- Role: second of three stacked decks in a palm-sized hovercraft. It steadies the lift motors, roofs the electronics bay and carries the battery cell.
- Datum: hull origin, on the centre line at this deck's underside, y aft.
- Motors: 6.4 mm over their wrap, upright at x = ±22.3, y = 3. The deck below has 35 mm air wells round them, with spokes 6.5 mm wide at the bow and at 120° steps, and 16.5 mm hubs.
- Camera: stands on the deck below, 13.9 mm wide, facing the bow, with its back at y = -35.3. A side plug reaches x = 7.1 and its wires bend down behind a block that ends at y = -30.3.
- Fins: inner faces at x = ±21.5 at the datum, leaning 5° inboard.
- Cell: 11.4 mm wide, on top from y = 15.5 to 66. Its plug, 9 x 6.2 mm, lies below at y = 64.6 and must lift out once the cell is raised.
- Light board: taped across the stern edges of this deck and the one above. Its socket, 5.5 mm wide and near the centre line, reaches forward to y = 68 and down to 2.45 mm above the datum. The light plug, 5.5 x 3.05 mm, comes up from the bay on its wires.
- Two 0.6 mm motor leads pass down on each side near x = ±17, y = 52. Their plug, 4.25 x 3.05 mm, is already on them and goes through first.
- Quantity: 3,000 a year.

Two seats one above the other hold a motor upright better than one, so this deck repeats the wells, spokes and 5.8 mm seats of the deck below. In 4 mm EVA foam that doubles the gripped length to 8 mm. It is die-cut.

A saucer radius of 43, centred at y = -2, leaves 2.6 mm of foam outside each well. The tail is 42.6 wide, so its sides meet the leaning fins at about mid-thickness.

The camera pocket is 22 wide and open to the bow. That leaves nearly 4 mm beside the plug for its wires to bend. It ends at y = -21.5, behind the block and the wires.

At the stern a 19 mm wide hatch runs from y = 58 to the edge at 71. The cell's plug and the light plug come up through it, while the cell still rests on solid foam ahead of it and covers its first 8 mm. Its open end clears the light socket. Holes of 4 x 6.5 mm pass the thrust motor leads and their plugs, which go through with their 4.25 mm side along the hull.

CAD program (build123d, mm):

```python
"""Middle deck."""

import math
from build123d import *

FOAM = 4  # decks, rib and fins
SAUCER_Y = -2  # centre of the three decks' circles
MIDDLE_R, MIDDLE_TAIL_W = 43, 42.6
STERN = 71  # of the middle and top decks
EDGE_R = 1.5  # outer corners of the decks
TIP_R = 0.5  # pointed corners
POCKET_W, POCKET_REAR, POCKET_R = 22, -21.5, 2.5  # camera pocket, open to the bow
LEAD_HOLE_X, LEAD_HOLE_Y, LEAD_HOLE_W, LEAD_HOLE_L = 17, 52, 4, 6.5  # thrust motor leads
HATCH_W, HATCH_FRONT = 19, 58  # opening in the middle deck under the cell's head: the battery and light plugs come up through it
LIFT_X, LIFT_Y = 22.3, 3
WELL_D = 35
SPOKE_W, SPOKE_HUB_D, SPOKE_R = 6.5, 16.5, 2
SPOKES = 3
SEAT_D = 5.8  # the foam grips the wrapped can
FROM_FRONT = (Align.CENTER, Align.MIN)


def corners(sketch, test):
    """The corners of a sketch whose distance from the centre line and y pass the test."""
    return [v for v in sketch.vertices() if test(abs(v.X), v.Y)]


def near(a, b):
    return abs(a - b) < 0.01


def keyhole(radius, centre_y, tail_w, stern, corner, neck):
    """The plan of each level: a saucer and a tail."""
    with BuildSketch() as plan:
        with Locations(Location((0, centre_y), 90)):
            Circle(radius)
        Rectangle(tail_w, stern, align=FROM_FRONT)
        fillet(corners(plan, lambda x, y: near(y, stern)), corner)
        if neck:
            fillet(corners(plan, lambda x, y: near(x, tail_w / 2) and y < stern / 2 + 1), neck)
    return plan.sketch


def air_openings():
    """Both lift wells: three sectors between the spokes, and the motor's seat."""
    with BuildSketch() as well:
        with Locations(Rot(0, 0, -90)):
            Circle(WELL_D / 2)
            Circle(SPOKE_HUB_D / 2, mode=Mode.SUBTRACT)
        with PolarLocations(WELL_D / 4, SPOKES, -90):
            Rectangle(WELL_D / 2 + 1, SPOKE_W, mode=Mode.SUBTRACT)
        fillet(corners(well, lambda x, y: near(math.hypot(x, y), WELL_D / 2)), SPOKE_R)
        fillet(corners(well, lambda x, y: near(math.hypot(x, y), SPOKE_HUB_D / 2)), TIP_R)
        Circle(SEAT_D / 2)
    with BuildSketch() as both:
        with Locations((-LIFT_X, LIFT_Y), (LIFT_X, LIFT_Y)):
            add(well.sketch)
    return both.sketch


def upper_deck(radius, tail_w, slot_w, slot_front):
    """What the middle and top decks share: the camera pocket, the slot to the stern and the lead holes."""
    with BuildSketch() as plan:
        add(keyhole(radius, SAUCER_Y, tail_w, STERN, EDGE_R, 0))
        with Locations((0, POCKET_REAR - radius / 2)):
            RectangleRounded(POCKET_W, radius, POCKET_R, mode=Mode.SUBTRACT)
        fillet(corners(plan, lambda x, y: near(x, POCKET_W / 2) and y < POCKET_REAR - 2 * POCKET_R), EDGE_R)
        with Locations((0, slot_front)):
            Rectangle(slot_w, STERN, align=FROM_FRONT, mode=Mode.SUBTRACT)
        fillet(corners(plan, lambda x, y: near(x, slot_w / 2) and near(y, slot_front)), TIP_R)
        with Locations((0, LEAD_HOLE_Y)), GridLocations(2 * LEAD_HOLE_X, 0, 2, 1):
            RectangleRounded(LEAD_HOLE_W, LEAD_HOLE_L, TIP_R, mode=Mode.SUBTRACT)
    return plan.sketch


with BuildPart() as deck:
    with BuildSketch():
        add(upper_deck(MIDDLE_R, MIDDLE_TAIL_W, HATCH_W, HATCH_FRONT))
        add(air_openings(), mode=Mode.SUBTRACT)
    extrude(amount=FOAM)

result = deck.part
```
